A robot's arm starts with this housing, which holds the first joint's drive and stands on the torso frame. Heights are from the frame's face, along the joint's axis.

- Frame: four M6 threads on a 94 mm circle at 45 degrees, and two 4 mm dowels on the same circle, at right angles to x.
- Drive: 70 mm case, seated at height 104, with eight M3 screws on a 64 mm circle. Behind the seat it is 56 mm across and reaches down to 45, leads included. Its output face is at 135, and the 80 mm arm link turns just above 130.
- A controller, 36 x 44 x 40 mm, stands on the frame inside. Its socket faces +x at height 20. The drive's leads must be plugged in by hand after the drive is seated.
- Load at the foot: about 82 N m of bending.
- 120 a year.

Everything but the cable access is round about one axis, so the base is turned from 6061. The case's bore and its shoulder then run true to each other, and at 120 a year there is no pattern to pay for.

The outside is 80 mm, flush with the link that turns above it. Round the case the wall is 5 mm. Lower down the bore opens to 73 mm for the controller and leaves 3.5 mm. Between them an 8 mm shoulder takes the M3 threads, with a 58 mm hole for the motor. The foot is a 107 mm flange, 8 mm thick, which carries the M6 and dowel holes.

A milled window, 40 x 34 mm with 8 mm corners, lies in front of the socket. The leads hang out of it while the drive goes in. Beside the window 82 N m gives about 9 MPa, far below what 6061-T6 bears. Threads and fits are masked for painting.

CAD program (CadQuery, mm):

```python
"""Joint base. Houses the first joint and the controller of an arm. The joint's leads hang out of the window while it goes in, and are plugged in through it."""

import cadquery as cq

CLEAR = {2: 2.4, 2.5: 2.9, 3: 3.4, 4: 4.5, 5: 5.5, 6: 6.6, 8: 9, 10: 11}
LEAD_IN = 0.4
ARM_BASE, ARM_BASE_D, ARM_BASE_PCD, ARM_BASE_T = 135, 107, 94, 8
STAND_OUT = 5
BASE_WINDOW = (40, 34, 8)
BASE_WINDOW_Z = 30

# Size 20 joint cartridge
link_d = 80
case = (70, 28, 11, 57)  # reducer: diameter, length, flange thickness, nose diameter
case_bolts = (64, 3, 8, 20)  # circle, thread, count, length
can = (56, 3, 39)  # motor housing: diameter, flange thickness, rear room
seat_z = -case[1] - can[1]
room_d = can[0] + 2

smallest = cq.selectors.RadiusNthSelector(0)
largest = cq.selectors.RadiusNthSelector(-1)


def base_bolts(count, start, d):
    """Holes through the base flange."""
    return (
        cq.Workplane("XY")
        .polarArray(ARM_BASE_PCD / 2, start, 360, count)
        .circle(d / 2)
        .extrude(ARM_BASE_T)
    )


top, shoulder, d = ARM_BASE - STAND_OUT, ARM_BASE + seat_z, link_d
profile = [
    (d - 7, 0),
    (ARM_BASE_D, 0),
    (ARM_BASE_D, ARM_BASE_T),
    (d, ARM_BASE_T),
    (d, top),
    (case[0], top),
    (case[0], shoulder),
    (room_d, shoulder),
    (room_d, shoulder - 8),
    (d - 7, shoulder - 8),
]

# Body, with its square outside corners chamfered
piece = (
    cq.Workplane("XZ")
    .polyline([(diameter / 2, z) for diameter, z in profile])
    .close()
    .revolve(360, (0, 0), (0, 1))
    .edges(smallest + largest)
    .chamfer(LEAD_IN)
    .faces(">Z")
    .edges()
    .chamfer(LEAD_IN)
    .faces("<Z")
    .edges(smallest)
    .chamfer(LEAD_IN)
)

piece = piece.cut(base_bolts(4, 45, CLEAR[6])).cut(base_bolts(2, 90, 4.1))

case_holes = (
    cq.Workplane("XY", origin=(0, 0, shoulder))
    .polarArray(case_bolts[0] / 2, 180 / case_bolts[2], 360, case_bolts[2])
    .circle(case_bolts[1] / 2)
    .extrude(-8)
)
piece = piece.cut(case_holes)

width, height, radius = BASE_WINDOW
window = (
    cq.Workplane("YZ", origin=(0, 0, BASE_WINDOW_Z))
    .rect(width, height)
    .extrude(d)
    .edges("|X")
    .fillet(radius)
)

result = piece.cut(window)
```
